With the side doors shut, hands can still reach a slow but strong V-belt through the gap between door and drum; an open door stops the drive. Guard the belt over the large pulley.

Datum: the pulley's axis and centre plane, x rearward, z up. Pulley and belt are 810 mm across, the pulley 28 mm wide. On the inner side, drum ribs turn past 35 mm from the centre plane; leave at least 25 mm to them so a finger isn't trapped. The belt runs off downward and forward to a motor pulley at (-483, -498), so that side stays open.

On the outer side, four M6 bolts with spacers offer a seat 52 mm from the centre plane, at (-392, 38), (-383, 82), (317, -210) and (317, -238). The guard is fitted after the drum. Wet, outdoors. Forty a year.

The guard is an arch: a flat band beside the pulley's rim, with a lip over the belt. It runs from the front over the top to the lower rear, and is open below so that it can be slipped over the pulley already in place.

A curved lip would need a tool, so the outer edge is a polygon with seven straight folds, each about 219 mm long. Laser-cut 3.04 mm S235 folds on an ordinary brake and is then galvanised. The lip's inner face clears the belt by 15 mm at the middle of each fold, where it is closest.

The lip reaches 61.5 mm from the seat, to 9.7 mm beyond the pulley's centre plane. That covers all but about 1 mm of the belt's width and leaves 25.5 mm to the ribs. The band's inner radius of 366 mm overlaps the pulley's rim. Four 6.6 mm holes take the bolts.

The model, in build123d:

```python
"""Belt guard. An arch over the big pulley; it closes the gap between drum and door, and keeps a finger's width from the drum's ribs.

The origin lies on the pulley's axis, in the plane of the seat, 52 mm outside the pulley's centre plane; x runs rearward, y up and z toward the drum.
BELT_GUARD_BOLTS are in the machine's coordinates, which have the pulley's axis at DRUM_X, DRUM_Z."""

import math
from collections import namedtuple
from build123d import *

SKIN = 1.52
WALL = 1.9
SHEET = 3.04
PLATE = 4.76
BEND_R = {SKIN: 2, WALL: 2.5, SHEET: 3.5, PLATE: 6}
CLEAR = {3: 3.4, 4: 4.5, 5: 5.5, 6: 6.6, 8: 9, 10: 11, 12: 13.5, 16: 17.5}
Via = namedtuple("Via", "x y")  # in an outline: a point that an arc passes through
DRUM_X, DRUM_Z = -277, 910
BELT_GUARD_R = (366, 416.5)
BELT_GUARD_DEEP = 55
BELT_GUARD_CORNERS = range(170, -41, -30)
BELT_GUARD_BOLTS = (-669, 948), (-660, 992), (40, 700), (40, 672)
Z = Vector(0, 0, 1)
ON_BASE = (Align.CENTER, Align.CENTER, Align.MIN)


def sin(degrees):
    return math.sin(math.radians(degrees))


def cos(degrees):
    return math.cos(math.radians(degrees))


def tan(degrees):
    return math.tan(math.radians(degrees))


def polar(radius, angle, about=(0, 0)):
    return about[0] + radius * cos(angle), about[1] + radius * sin(angle)


def bearing(a, b):
    return math.degrees(math.atan2(b[1] - a[1], b[0] - a[0]))


def stand(point, up=Z, x=None):
    """A place whose z axis points along up."""
    return Plane(point, x_dir=x, z_dir=up).location


def outline(points, plane=Plane.XY):
    """A face through corners (x, y), rounded corners (x, y, radius) and arcs (Via)."""
    runs = []
    for before, here, after in zip([points[-1], *points], points, [*points[1:], points[0]]):
        corner = Vector(here[:2])
        if len(here) == 3:
            a, b = (Vector(before[:2]) - corner).normalized(), (Vector(after[:2]) - corner).normalized()
            half, r = a.get_angle(b) / 2, here[2]
            runs.append([corner + a * (r / tan(half)), corner + (a + b).normalized() * (r / sin(half) - r), corner + b * (r / tan(half))])
        elif isinstance(here, Via):
            runs.append([Vector(before[:2]), corner, Vector(after[:2])])
        else:
            runs.append([corner])
    edges = []
    for run, following in zip(runs, [*runs[1:], runs[0]]):
        if len(run) == 3:
            edges.append(Edge.make_three_point_arc(*run))
        if (following[0] - run[-1]).length > 1e-4:
            edges.append(Edge.make_line(run[-1], following[0]))
    return Face(Wire(edges)).transform_shape(plane.reverse_transform)


def pad(points, z0, z1, plane=Plane.XY, mode=Mode.ADD):
    extrude(outline(points, plane.offset(z0)), amount=z1 - z0, dir=plane.z_dir, mode=mode)


def boss(d, length, point=(0, 0, 0), up=Z, mode=Mode.ADD):
    with Locations(stand(point, up)):
        Cylinder(d / 2, length, align=ON_BASE, mode=mode)


def hole(d, depth, point=(0, 0, 0), into=Z):
    boss(d, depth, point, into, Mode.SUBTRACT)


def bend_axis(on, a, b, angle, t):
    a, b = on.from_local_coords(a), on.from_local_coords(b)
    return Axis(a + on.z_dir * (t + BEND_R[t] if angle > 0 else -BEND_R[t]), (b - a) * math.copysign(1, angle))


def beyond(on, a, b, angle, t):
    """The plane of the flat that follows a bend: x along the bend from a, y away from it."""
    start = Plane(on.from_local_coords(a), x_dir=on.from_local_coords(b) - on.from_local_coords(a), z_dir=on.z_dir)
    tips = [Vertex(p).rotate(bend_axis(on, a, b, angle, t), abs(angle)).center() for p in (start.origin, start.origin + start.z_dir)]
    return Plane(tips[0], x_dir=start.x_dir, z_dir=tips[1] - tips[0])


def flange(on, a, b, angle, t, flat):
    """Bends sheet that lies on a plane, to the right of the edge a-b, up by angle; flat is a length, or the corners from b round to a."""
    corners = [on.from_local_coords((*p, z)) for p, z in ((a, 0), (b, 0), (b, t), (a, t))]
    revolve(Face(Wire.make_polygon(corners)), bend_axis(on, a, b, angle, t), abs(angle))
    plane, width = beyond(on, a, b, angle, t), math.dist(a, b)
    pad([(0, 0), (width, 0), *(flat if isinstance(flat, list) else [(width, flat), (0, flat)])], 0, t, plane)
    return plane


def from_drum(point):
    return point[0] - DRUM_X, point[1] - DRUM_Z


inner, corners = BELT_GUARD_R[0], [polar(BELT_GUARD_R[1] / cos(15), a) for a in BELT_GUARD_CORNERS]
first, last = BELT_GUARD_CORNERS[0] + 7, BELT_GUARD_CORNERS[-1]
with BuildPart() as part:
    pad([polar(inner, first), polar(BELT_GUARD_R[1], first), *corners, polar(inner, last), Via(0, inner)], 0, SHEET)
    for a, b in zip(corners, corners[1:]):
        along = bearing(a, b)
        flange(Plane.XY, polar(2, along, a), polar(-2, along, b), 90, SHEET, BELT_GUARD_DEEP)
    for p in BELT_GUARD_BOLTS:
        hole(CLEAR[6], SHEET, (*from_drum(p), 0))

result = part.part
```
